A thumb in a flying glove turns the tilt shaft of a binocular with this part, 36° each way from the middle. It sits in a gap 2 mm wide between the shaft's 12 mm head and the flat end of a plastic shelf, on a knurled seat 10.56 mm across that must drive the shaft without slip. Out of the shelf's end stands a peg, 3.2 mm in diameter and 1 mm high, 8.2 mm from the shaft's axis and 32° below the rearward line; it has to limit the turn at both ends. At mid travel the thumb should find the handle 24° above that line, with no more than 20 mm of reach. Turning takes about 70 N mm, but a rough thumb may push with 50 N. Yearly need: 2,000.

The gap makes it a flat piece, so I cut it by laser from 2 mm 5052 aluminium sheet, ream the hub and anodise it. The 10.5 mm bore is a press fit on the knurl, 0.06 mm tight, which drives without a key.

The handle is 4 mm wide and reaches 17 mm from the axis, so normal tilting takes about 4 N. At 50 N the peg is pushed with 50 × 17/8.2 = 104 N.

Both stops come from one notch in a fan beside the hub. It is an arc at 8.2 mm radius, 3.8 mm wide, which leaves 0.3 mm round the peg for the tolerances of laser and moulding. The arc is shortened by that play, so the peg still meets its ends at 36°. The handle's root backs one end, and a tooth about 2.7 mm wide backs the other. About 1 mm of metal stays between notch and bore.

CAD program (CadQuery, mm):

```python
"""Tilt lever. Origin on the shaft's axis; x points rearward and y down, so angles below the rearward line are positive. z = 0 lies against the shaft's head."""

import math
import cadquery as cq

PEG_D = 3.2
PEG_R = 8.2
PEG_TURN = 32
SWING = 36
LEVER_T, LEVER_BORE, LEVER_HUB, LEVER_FAN = 2, 10.5, 6.45, 8.8
LEVER_L, LEVER_W, LEVER_TURN, TOOTH_TURN = 17, 4, -24, 98
PEG_PLAY = 0.3  # between the lever's laser-cut notch and the moulded peg


def at(radius, turn):
    return (radius * math.cos(math.radians(turn)), radius * math.sin(math.radians(turn)))


fan = (
    cq.Workplane("XY")
    .lineTo(*at(LEVER_FAN, LEVER_TURN))
    .threePointArc(at(LEVER_FAN, (LEVER_TURN + TOOTH_TURN) / 2), at(LEVER_FAN, TOOTH_TURN))
    .close()
    .extrude(LEVER_T)
)
hub = cq.Workplane("XY").circle(LEVER_HUB).extrude(LEVER_T)
arm = (
    cq.Workplane("XY")
    .moveTo(*at((LEVER_L - LEVER_W / 2) / 2, LEVER_TURN))
    .slot2D(LEVER_L + LEVER_W / 2, LEVER_W, LEVER_TURN)
    .extrude(LEVER_T)
)

# the peg runs in this notch
half_swing = SWING - math.degrees(PEG_PLAY / PEG_R)
start, end = PEG_TURN - half_swing, PEG_TURN + half_swing
inner = PEG_R - PEG_D / 2 - PEG_PLAY
outer = PEG_R + PEG_D / 2 + PEG_PLAY
notch = (
    cq.Workplane("XY")
    .moveTo(*at(inner, start))
    .threePointArc(at(inner, PEG_TURN), at(inner, end))
    .tangentArcPoint(at(outer, end), relative=False)
    .threePointArc(at(outer, PEG_TURN), at(outer, start))
    .tangentArcPoint(at(inner, start), relative=False)
    .close()
    .extrude(LEVER_T)
)
bore = cq.Workplane("XY").circle(LEVER_BORE / 2).extrude(LEVER_T)

result = fan.union(hub).union(arm).cut(notch).cut(bore)
```
